- Joins a steered wheel's one-sided leg to the kingpin above it. All four corners of the robot should take the same piece, and the leg may point either way from the kingpin.
- Datum: kingpin axis at its flange's underside; y away from the leg, x across, z up.
- Kingpin: flange 90 across, spigot 40 × 20 long, six M8 threads on 64 (first at 30° from x), one 6 mm dowel at 32 on the x axis, standing 9 mm out. A cable gland screws into the spigot's end.
- Leg plate: its face at y −90, 15 mm thick.
- Two ribs, 12 thick, under the piece at x ±43, with M6 threads at y −52 and 34.
- Loads: 2.5 kN up at the wheel, on the kingpin axis; 900 N across at the floor, 530 below; steering torque 110 N m.
- Room: x ±75, for a motor.
- Mud and water; 100 a year.

The same piece has to fit with the leg to either side, while the kingpin has one dowel. So I give it two dowel holes, opposite each other at 32 mm. Each is slightly oblong, since the spigot centres the piece and the dowel only stops it turning.

It is a 6061-T6 plate, 100 mm wide and 140 long, milled and anodised. At 20 mm thick it ends flush with the spigot, so the cable gland can be reached from below.

The 900 N pull makes 477 N m at the flange, or 4 × 477 / (6 × 0.064) = 5.0 kN on the most loaded M8 screw.

In the face toward the leg are three M8 threads, 22 mm deep, and two reamed dowel holes. They lie at mid-thickness, only 10 mm from the edge, so the wheel's 2.5 kN × 90 mm = 225 N m would load each screw with 7.5 kN. The ribs relieve them, through four 6.6 mm holes. At the leg's face, 225 N m on 100 × 20 mm gives 34 MPa even without the ribs.

The part in CadQuery (millimetres):

```python
"""Leg head."""

import math
import cadquery as cq

PITCH = {3: 0.5, 4: 0.7, 5: 0.8, 6: 1, 8: 1.25, 10: 1.5}  # ISO 261 coarse
CLEAR = {3: 3.4, 4: 4.5, 5: 5.5, 6: 6.6, 8: 9, 10: 11}  # ISO 273 medium
DOWEL_TIGHT = 5.98
DOWEL_FREE = 6.02
DOWEL_SLOT, DOWEL_SLOT_DEPTH = (1, 6.04), 10  # travel and width where a dowel only stops turning
EDGE = 0.5  # lead-in chamfer
FLANGE_PCD = 64
PILOT_D = 40
LEG_Z = 90
HEAD_T, HEAD_X, HEAD_REACH, HEAD_R, HEAD_SCREW_X, HEAD_DOWEL_X = 20, 50, 50, 10, (-36, 0, 36), (-18, 18)
GUSSET_X = 43
GUSSET_SCREW_IN = (38, 124)


def ring(across, count, start=0):
    """Points evenly spaced on a circle."""
    return [(across / 2 * math.cos(a), across / 2 * math.sin(a)) for a in (math.radians(start + 360 * k / count) for k in range(count))]


def drill_depth(d, thread):
    return thread + 3 * PITCH[d]


def tapped(d, thread):
    """A blind tapped hole, along +y from the origin, with its drilled run-out and point."""
    core, depth = (d - PITCH[d]) / 2, drill_depth(d, thread)
    return (
        cq.Workplane("XY")
        .polyline([(0, 0), (d / 2, 0), (d / 2, thread), (core, thread), (core, depth), (0, depth + core * math.tan(math.radians(20)))])
        .close()
        .revolve(360, (0, 0, 0), (0, 1, 0))
    )


FLANGE_SCREWS, FLANGE_DOWELS = ring(FLANGE_PCD, 6, 30), ring(FLANGE_PCD, 2)
HEAD_GUSSET_SCREWS = [(x, inward - LEG_Z) for x in (-GUSSET_X, GUSSET_X) for inward in GUSSET_SCREW_IN]
HEAD_THREAD = 22
HEAD_DOWEL_DEPTH = 12

part = (
    cq.Workplane("XY", origin=(0, -LEG_Z, -HEAD_T))
    .box(2 * HEAD_X, LEG_Z + HEAD_REACH, HEAD_T, centered=(True, False, False))
    .edges("|Z and >Y")
    .fillet(HEAD_R)
    .faces(">Z")
    .workplane(origin=(0, 0, 0))
    .cskHole(PILOT_D, PILOT_D + 2 * EDGE, 90)
)
for places, d in ((FLANGE_SCREWS, CLEAR[8]), (FLANGE_DOWELS, DOWEL_FREE), (HEAD_GUSSET_SCREWS, CLEAR[6])):
    part = part.faces(">Z").workplane(origin=(0, 0, 0)).pushPoints(places).hole(d)

travel, width = DOWEL_SLOT
part = (
    part.faces(">Z")
    .workplane(origin=(0, 0, 0))
    .pushPoints(FLANGE_DOWELS)
    .slot2D(travel + width, width)
    .cutBlind(-DOWEL_SLOT_DEPTH)
)

for x in HEAD_SCREW_X:
    part = part.cut(tapped(8, HEAD_THREAD).translate((x, -LEG_Z, -HEAD_T / 2)))

dowel_holes = (
    cq.Workplane("XZ", origin=(0, -LEG_Z, -HEAD_T / 2))
    .pushPoints([(x, 0) for x in HEAD_DOWEL_X])
    .circle(DOWEL_TIGHT / 2)
    .extrude(-(HEAD_DOWEL_DEPTH + 2))
)

result = part.cut(dowel_holes)
```
